A toy robot's right foot needs an upper cover that hides the ankle. The datum is the floor point below the ankle axis on the robot's middle plane; outward is to the robot's right. The sole carries the cover 4.4 mm up, where its edge runs from 15.1 to 56 out and from 41.8 ahead to 37.8 behind. Screws, 2 × 8 mm, come up through the sole at (33 out, 29 ahead) and (34 out, 26.5 behind). Their heads bear 3.7 up, and sockets of 4.55 mm bore are open from 5.2 to 6.4 up.

The shin comes down to 20.3 up, 4 ahead of the axis, and its lower edge rises to 22.6 at the back. It is 29 mm wide, centred 30 out, and reaches from 15.5 ahead to 18 behind, rocking ±6.8° about the axis, 24 up. Lugs of the sole, 19 to 41 out and within 5 mm of the axis, stand up through the cover, and another, 27 to 31 out, stands 11 behind. Two links come down inside the shin to pins in these lugs, and a spring of 5.5 mm diameter stands on the sole, 24 out and 8.5 ahead, under a spur of one link, 17.5 up. Children tread on it and push it with up to 25 N. 100,000 a year.

The cover is a moulded ABS shell, 1.8 mm thick, that continues the sole's edge and slopes in toward the ankle.

The shin decides the top. The opening is cut 32.8 mm wide, more than the cover's 26.5 mm at that height, so no wall is left beside the shin. It starts 17.4 mm ahead of the axis, about 2 mm clear of the shin's front. Behind that line everything above 19.5 mm, and at the heel above 20 mm, is cut away and left open, so the rocking shin, which dips to about 19.85 mm, meets nothing. The heel stands higher, from 14 mm behind the axis, because the gap there could pinch a fingertip. As the shin rocks, its back edge rises to 24.8 mm; over a heel at 19.5 mm, with its rim 19.6 mm behind the axis, the gap would open to 5.5 mm, then close to 2.3 mm, where a moving gap in a toy should stay under 5 mm. With the heel at 20 mm and its rim 18.6 mm behind, the gap opens to √(0.6² + 4.8²) = 4.8 mm, and the shin's back edge, which dips to 20.5 mm, still clears the cover by 0.5 mm. In front, the instep rises as a tongue to about 26 mm and hides the gap. Below the opening, a narrower throat lets the lugs through and removes the thin edge that the cut would leave at the heel.

Two 4.4 mm bosses end 5.2 mm up and enter the sole's sockets, which centre the cover. Each screw has 8 − 1.5 = 6.5 mm of thread in its boss. Raised plates on the instep and outer flank, 0.6 to 1.2 mm high, are styling. All openings face up or down, so the mould needs no slide.

The part in build123d (millimetres):

```python
"""Right foot."""

import math
from bisect import bisect
from functools import cache
from itertools import accumulate
from build123d import *

WALL = 1.6
DRAFT = 1
BOSS_DRAFT = 0.6
PLAY = 0.2
RELIEF = 0.8
PILOT = 1.6
MEDIUM = 8
BOSS = 4.4
EYE_D = 7.2
BARREL_X = (22.6, 37.4)
LEG_X = 30
FOOT_ROWS = [(-3, 14.8, 57, -42.2, 38.2, -18), (4, 15.1, 56, -41.8, 37.8, -18), (9, 15.5, 51, -39.5, 35, -16), (14.5, 16, 46.5, -35, 29.5, -12),
             (19.5, 17, 43.5, -30, 21.5, -9), (23, 19.5, 40.7, -26, 8, -11), (25, 24, 36, -22, -4, -14),
             (25.6, 28, 32, -18.5, -12, -15)]  # z, inner, outer, toe, heel, widest line
FOOT_FULLNESS = (3.6, 3)  # of its outline at the toe and at the heel
FOOT_PLATES = [([(23.5, -15, 0), (24.5, -38.5, 2), (37.5, -38.5, 2), (36.5, -15, 0)], 0.6), ([(28.7, -15, 0), (29.6, -37.3, 1), (32.4, -37.3, 1), (31.7, -15, 0)], 1.2),
               ([(40.5, -28, 1.5), (51.5, -21, 3), (51.5, 8, 6), (43, 19, 1.5)], 0.8)]  # instep, its ridge and the outer flank, and their heights
SOLE, FOOT_TOP, TONGUE_Y, FOOT_SCREWS = 4.4, 19.5, -17.2, [(33, -29), (34, 26.5)]
OPENING_X, OPENING_R, THROAT = 16.2, 11, (19.7, 40.7, -5, 18.7, 10)  # the opening for the shin and the links
HEEL_Y, HEEL_TOP = 14, 20  # behind this line the cover stands higher, so that the gap under the rocking shin stays below 5
LUG = 3.4
ADD = Mode.ADD
CUT = Mode.SUBTRACT
TOOL = Mode.PRIVATE
Y = Plane.XZ
Z = Plane.XY


def at(plane, place):
    """The sketch plane at that coordinate of its axis."""
    return plane.offset(-place if plane is Y else place)


def both(points):
    """A symmetric outline from its half."""
    return [*points, *((-u, *rest) for u, *rest in reversed(points) if u)]


def shape(points, r=0, grow=0):
    """A polygon through (u, v) or (u, v, corner radius), with its sides moved out by grow."""
    flat = [Vector(p[0], p[1]) for p in points]
    turn = math.copysign(1, sum(a.cross(b).Z for a, b in zip(flat, flat[1:] + flat[:1])))
    corners = []
    for k, point in enumerate(points):
        a, b = (flat[k] - flat[k - 1]).normalized(), (flat[(k + 1) % len(flat)] - flat[k]).normalized()
        radius = point[2] if len(point) > 2 else r
        radius = radius and max(radius + grow * math.copysign(1, turn * a.cross(b).Z), 0.4)
        corners.append((flat[k] + (a + b).cross(Vector(0, 0, turn)) * grow / (1 + a.dot(b)), radius))
    with BuildSketch(mode=TOOL) as sketch:
        Polygon(*[(c.X, c.Y) for c, _ in corners][:: int(turn)], align=None)
        for corner, radius in corners:
            if radius:
                fillet(sketch.vertices().sort_by_distance(corner)[0], radius)
    return sketch.sketch


def rect(u0, u1, v0, v1, r=0, grow=0):
    return shape([(u0, v0), (u1, v0), (u1, v1), (u0, v1)], r, grow)


def pad(sketch, plane, start, end, mode=ADD, taper=DRAFT, edge=0):
    """Extrudes the sketch along the plane's axis; it narrows from start to end by the draft, and its far edge may be rounded."""
    frame = Plane(at(plane, start).origin, plane.x_dir, Vector(*map(abs, plane.z_dir)) * math.copysign(1, end - start))
    solids = []
    for face in (frame.location.inverse() * (at(plane, start) * sketch)).faces():
        with BuildPart(mode=TOOL) as feature:
            extrude(face, abs(end - start), dir=(0, 0, 1))
            if taper:
                draft(feature.faces().filter_by(Plane.XY, reverse=True), Plane.XY, taper)
            if edge:
                fillet(feature.edges().group_by(Axis.Z)[-1], edge)
        solids.append(frame.location * feature.part)
    return place(solids, mode)


def pin(places, d, plane, start, end, mode=ADD, taper=0, lead=0):
    """Round bosses, pegs or holes, of diameter d at start. lead: a chamfer at a peg's tip or a hole's mouth."""
    length, way = abs(end - start), Vector(*map(abs, plane.z_dir)) * math.copysign(1, end - start)
    r, tip = d / 2, d / 2 - length * math.tan(math.radians(taper))
    mouth = [(r + lead, 0), (r, lead)] if lead and mode is CUT else [(r, 0)]
    nose = [(tip, length - lead), (tip - lead, length)] if lead and mode is not CUT else [(tip, length)]
    one = revolve(Y * shape([(0, 0), *mouth, *nose, (0, length)]), Axis.Z, mode=TOOL)
    return place([Plane(at(plane, start).from_local_coords(p), z_dir=way).location * one for p in places], mode)


def place(solids, mode):
    """Applies a feature to the piece that is being built, or hands it back as a tool."""
    solids = [s for part in (solids if isinstance(solids, list) else [solids]) for s in part.solids()]
    if mode is not TOOL:
        add(solids, mode=mode)
    return Part(solids)


def pilot(places, plane, mouth, end):
    pin(places, PILOT, plane, mouth, end, CUT, BOSS_DRAFT, lead=0.3)


UPRIGHT = Plane(origin=(0, 0, 0), x_dir=(0, 0, 1), z_dir=(0, 1, 0))  # rows: z, x from, x to, front, back


def station(s, u0, u1, v0, v1, n0, n1, mid, slope, side):
    """The outline at station s: u0 to u1 wide at mid, v0 to v1 deep, n0 and n1 full (2 an ellipse, 6 nearly square). It leans in from mid by slope."""
    u, half, edges = (u0 + u1) / 2, (u1 - u0) / 2, []
    for deep, power in ((v1 - mid, n1), (v0 - mid, n0)):
        lean = min(slope * abs(deep), 0.6 * half)
        turns = [k * math.pi / 200 for k in range(201)]
        rise = [math.sin(t) ** (2 / power) if 0 < k < 200 else 0 for k, t in enumerate(turns)]
        fine = [(u + (half - lean * r) * math.copysign(abs(math.cos(t)) ** (2 / power), math.cos(t)), mid + deep * r) for t, r in zip(turns, rise)]
        run = [0, *accumulate(map(math.dist, fine, fine[1:]))]
        points = [Vector(s, *between(fine, run, run[-1] * k / 16)) for k in range(17)]
        ways = [Vector(0, -lean, way * deep).normalized() * (run[-1] / 16) for way in (1, -1)]
        edges.append(Edge.make_spline(points, ways, parameters=list(range(17)), scale=False))
    return Wire([edges[side < 0], Edge.make_line((s, u0, mid), (s, u1, mid))] if side else edges)


def between(rows, run, s):
    k = min(bisect(run, s), len(run) - 1)
    t = (s - run[k - 1]) / (run[k] - run[k - 1])
    return [a + (b - a) * t for a, b in zip(rows[k - 1], rows[k])]


def stride(a, b):
    return math.hypot(b[0] - a[0], max(abs(q - p) for p, q in zip(a[1:5], b[1:5])))


def flowing(rows):
    """Close rows on curves that pass through the given ones and never overshoot them."""
    steps = list(map(stride, rows, rows[1:]))
    rates = [[(q - p) / h for p, q in zip(a, b)] for a, b, h in zip(rows, rows[1:], steps)]
    slopes = [rates[0], *([2 * p * q / (p + q) if p * q > 0 else 0 for p, q in zip(a, b)] for a, b in zip(rates, rates[1:])), rates[-1]]
    out = []
    for k, h in enumerate(steps):
        for t in (i / math.ceil(5 * h) for i in range(math.ceil(5 * h))):
            out.append([(1 + 2 * t) * (1 - t) ** 2 * a + t * (1 - t) ** 2 * h * p + t * t * (3 - 2 * t) * b + t * t * (t - 1) * h * q
                        for a, b, p, q in zip(rows[k], rows[k + 1], slopes[k], slopes[k + 1])])
    return [*out, list(rows[-1])]


def sunk(rows, wall):
    """The rows of the surface that lies wall inside the given one (outside, if negative)."""
    way, out = math.copysign(1, wall), []
    for row in rows:
        near = [(r, math.sqrt(wall**2 - (r[0] - row[0]) ** 2)) for r in rows if abs(r[0] - row[0]) < abs(wall)]
        sizes = [sign * way * max(sign * way * r[i] + reach for r, reach in near) for i, sign in ((1, 1), (2, -1), (3, 1), (4, -1))]
        if rows[0][0] + wall <= row[0] <= rows[-1][0] - wall and min(sizes[1] - sizes[0], 2 * (row[7] - sizes[2]), 2 * (sizes[3] - row[7])) > 1.6:
            out.append([row[0], *sizes, *row[5:]])
    return out


@cache
def body(rows, wall=0, side=0, plane=UPRIGHT, taper=1.5, step=2):
    """A smooth solid through rows (station, from, to, front, back, fullness in front, fullness behind, widest line), or the room that lies wall inside it.
    side: -1 or 1 gives only what lies before or behind the widest line; a room reaches past it, so that a half shell is the one less the other."""
    fine = sunk(flowing(rows), wall) if wall else flowing(rows)
    run = [0, *accumulate(map(stride, fine, fine[1:]))]
    count = max(round(run[-1] / step), 14)
    even = [between(fine, run, run[-1] * k / count) for k in range(count + 1)]
    wires = []
    for k, row in enumerate(even):
        a, b = even[max(k - 1, 0)], even[min(k + 1, count)]
        steep = min(math.hypot(1, max(abs(b[1] - a[1]), abs(b[2] - a[2])) / (b[0] - a[0])), 4)
        wires.append(plane * station(*row[:7], row[7] - 0.3 * side * (wall > 0), math.tan(math.radians(taper)) * steep, side))
    return Solid.make_loft(wires)


def spread(rows, mid=0, n=(3, 3)):
    """Full rows from (station, from, to, front, back), with the widest line after them where it differs from mid."""
    return tuple((*row[:5], *n, row[5] if len(row) > 5 else mid) for row in rows)


def raised(rows, sketch, start, end, side=0, height=RELIEF, plane=Y, **how):
    """A plate that stands proud of a body inside an outline."""
    return body(rows, -height, side, **how) & pad(sketch, plane, start, end, TOOL)


FOOT = spread(FOOT_ROWS, n=FOOT_FULLNESS)


def foot_opening(mode=CUT):
    """The shin's place, behind the tongue. It is shallower at the heel."""
    opening = pad(Pos(LEG_X, 0) * shape(both([(OPENING_X, TONGUE_Y, OPENING_R), (OPENING_X, 40, 1)]), grow=PLAY), Z, FOOT_TOP + 10, FOOT_TOP, TOOL)
    return place(opening - pad(rect(0, 70, HEEL_Y, 60), Z, FOOT_TOP - 1, HEEL_TOP, TOOL), mode)


def foot_throat(mode=CUT):
    """Takes the feather edge off the opening at the heel, and lets the ankle's lugs through."""
    lugs = rect(BARREL_X[0] - LUG - 0.8, BARREL_X[1] + LUG + 0.8, -EYE_D / 2 - 1.4, EYE_D / 2 + 1.4, 1)
    return place([pad(outline, Z, FOOT_TOP - 4, HEEL_TOP, TOOL) for outline in (rect(*THROAT), lugs)], mode)


FOOT_JOINT_Z = SOLE + 0.8


@cache
def make_left_foot():
    with BuildPart() as foot:
        add(body(FOOT, taper=0))
        for outline, height in FOOT_PLATES:
            add(raised(FOOT, shape(outline), SOLE + 2, 30, height=height, plane=Z, taper=0))
        add(body(FOOT, WALL + 0.2, taper=0), mode=CUT)
        pad(rect(0, 70, -60, 60), Z, SOLE, -10, CUT, 0)
        add(pin(FOOT_SCREWS, BOSS, Z, FOOT_JOINT_Z, 30, TOOL, -BOSS_DRAFT) & body(FOOT, WALL / 2, taper=0))
        foot_opening()
        foot_throat()
        pilot(FOOT_SCREWS, Z, FOOT_JOINT_Z, FOOT_JOINT_Z + MEDIUM)
    return foot.part


part = make_left_foot()

with BuildPart() as other:
    add(mirror(part, Plane.YZ, mode=TOOL))

result = other.part
```
